A cabinet fan draws 90 m³/h of room air through this filter, which must stop coarse dust to class G3.

It lies in a tray 171 mm square at the mouth and 170.4 mm wide by 169.7 mm high at the back. There it rests on a flat ledge round an opening 160 mm wide and 154 mm high, crossed by bars. The cover's slats hold it from the front and leave 10.5 mm between their backs and the ledge. Four ramps, about 24 mm wide, stand up to 3 mm into the tray from its top and bottom. The cover's four hooks, 8 mm wide and two to a side, run back along the tray's side walls and take up to 2.5 mm there. Each latches in a window in the ledge, which is closed behind and leaves 2 mm of ledge beside the opening. No air may slip round the edge.

Maintenance staff change it by hand without instructions. It may get splashed, and it works at −10 to 55 °C. We fit 20,000 a year and will sell spares.

Polyester felt of class G3 comes on a roll, stands splashes and can be die-cut to a plain outline, which suits a part that is also sold as a spare.

I cut it 171 mm square, the size of the tray's mouth, so the taper presses its edges as it goes in, and the four ramps and the cover's four hooks only dent them. It overlaps the ledge by about 5 mm at the sides and 8 mm at top and bottom, less at the ramps and only 2 mm at the hooks, and suction pulls it onto that frame. The opening of 246 cm² passes 90 m³/h at 1.0 m/s.

At 12 mm thick it is squeezed by 1.5 mm in the 10.5 mm gap, so it can't sag away from the ledge. The corners have a 1 mm radius. Being square and plain, it fits any way round.

The model, in build123d:

```python
"""Filter mat."""

from build123d import *

TRAY_INSIDE = 171
MAT, MAT_T, MAT_R = TRAY_INSIDE, 12, 1  # as cut; the tapering tray presses its edges, and the grille squeezes it by 1.5

with BuildPart() as mat:
    with BuildSketch():
        RectangleRounded(MAT, MAT, MAT_R)
    extrude(amount=MAT_T)

result = mat.part
```
